Design the anchor under a plastic floor for an electronic foot pedal on a field machine.

- Two steel joists, 25 mm square, run fore and aft under the floor. From the pedal's middle, their centres lie 100 mm to one side and 40 mm to the other.
- The pedal's foot is 116 mm long. Two M6 bolts hold it, 45 mm ahead of the middle and 45 mm behind.
- Steel bushes, 16 mm across and 5 mm high, pass through the floor and stand on the anchor, level with the joists' tops.
- The pedal's cable drops through the middle in a 14 mm hole.
- A foot presses with 300 N as far as 120 mm ahead of the middle.
- Nobody can hold a nut from below once the floor is on.
- 600 a year, for a machine that is hosed down.

The floor is soft, so the bolts must clamp steel on steel down to the joists. A plate welded between the joists does that: 115 mm wide, which is exactly their gap, and 112 mm long, so that 8 mm of metal lies beyond each bolt hole.

The rear bolt pulls hardest. The floor gives under the foot's front edge, so the foot tips about the front bush, whose steel ends 45 + 8 = 53 mm ahead of the middle. The rear bolt then sees 300 x (120 - 53) / (53 + 45) = 205 N, which is little. The thread decides the thickness. No nut can be reached, so the M6 holes are tapped in the plate, and 8 mm gives eight turns that survive repeated pedal changes.

The plate is laser-cut S235, with the cable's 14 mm hole cut in the same pass. The pedal sits off centre between its joists, but the same plate turned half round also serves where the wide gap is on the other side.

CAD program (build123d, mm):

```python
"""Pedal pad."""

import math
from build123d import *

def grid(xs, ys):
    return [(x, y) for x in xs for y in ys]


def both(size, middle=0):
    return (middle + size, middle - size)


SIDES = (1, -1)  # right, left
JOIST = 25
FLOOR_JOIST_X = (50, 160, 300, 440, 570)
FLOOR_PAD_T = 8  # the pedal is bolted through steel bushes to this pad between the joists
PEDALS = ((400, 1320), (200, 1260))
PEDAL_BOLTS = grid([0], both(45))
GROMMET_D = 14
CUT = Mode.SUBTRACT


def rounded_path(points, radii, closed=False):
    """Straights through the points, with an arc of the given radius at each corner."""
    points, corners = [Vector(*p) for p in points], []
    for k, (p, r) in enumerate(zip(points, radii)):
        if not r or not closed and k in (0, len(points) - 1):
            corners.append((p,))
            continue
        back, ahead = (points[k - 1] - p).normalized(), (points[(k + 1) % len(points)] - p).normalized()
        half = math.radians(back.get_angle(ahead)) / 2
        corners.append((p + back * (r / math.tan(half)), p + (back + ahead).normalized() * (r / math.sin(half) - r), p + ahead * (r / math.tan(half))))
    edges = []
    for k, corner in enumerate(corners):
        following = corners[(k + 1) % len(corners)][0]
        if len(corner) == 3:
            edges.append(Edge.make_three_point_arc(*corner))
        if (closed or k < len(corners) - 1) and (following - corner[-1]).length > 1e-4:
            edges.append(Edge.make_line(corner[-1], following))
    return Wire(edges)


def outline(*corners):
    """A face through corners (x, y) or (x, y, radius)."""
    if sum(a[0] * b[1] - a[1] * b[0] for a, b in zip(corners, corners[1:] + corners[:1])) < 0:
        corners = corners[::-1]
    return Face(rounded_path([c[:2] for c in corners], [c[2] if len(c) > 2 else 0 for c in corners], closed=True))


def oblong(x0, x1, y0, y1, r=0):
    return outline((x0, y0, r), (x1, y0, r), (x1, y1, r), (x0, y1, r))


def disc(d, at=(0, 0)):
    return Face(Wire.make_circle(d / 2, Plane((*at, 0))))


def prism(faces, z0, z1, mode=Mode.ADD, on=Plane.XY, draft=0, edge=0):
    """Extrudes one face or several from z0 to z1 of a plane; draft and a rounded edge are toward z1."""
    solids = []
    for face in faces if isinstance(faces, list) else [faces]:
        solid = Solid.extrude_taper(face, (0, 0, abs(z1 - z0)), draft) if draft else Solid.extrude(face, (0, 0, abs(z1 - z0)))
        if edge:
            solid = solid.fillet(edge, solid.faces().sort_by(Axis.Z)[-1].outer_wire().edges())
        solids.append((solid if z1 > z0 else solid.mirror(Plane.XY)).moved(Location(on) * Pos(0, 0, z0)))
    add(solids, mode=mode)


def holes(d, spots, z0, z1, on=Plane.XY):
    prism([disc(d, at) for at in spots], min(z0, z1), max(z0, z1), CUT, on)


def plate(face, thickness, *cuts):
    """A flat piece on z = 0. Cuts are faces, or (diameter, spots) for round holes."""
    with BuildPart() as piece:
        extrude(face, amount=thickness, dir=(0, 0, 1))
        for cut in cuts:
            if isinstance(cut, tuple):
                holes(*cut, 0, thickness)
            else:
                prism(cut, 0, thickness, CUT)
    return piece.part


def floor_pad(x, half, bolts, *cuts):
    """Reaches from x to the joist on either side."""
    joists = [s * at - x for s in SIDES for at in FLOOR_JOIST_X]
    left, right = max(at for at in joists if at < 0), min(at for at in joists if at > 0)
    return plate(oblong(left + JOIST / 2, right - JOIST / 2, -half, half, 3), FLOOR_PAD_T, (6, bolts), *cuts)


result = floor_pad(PEDALS[0][0], 56, PEDAL_BOLTS, disc(GROMMET_D))
```
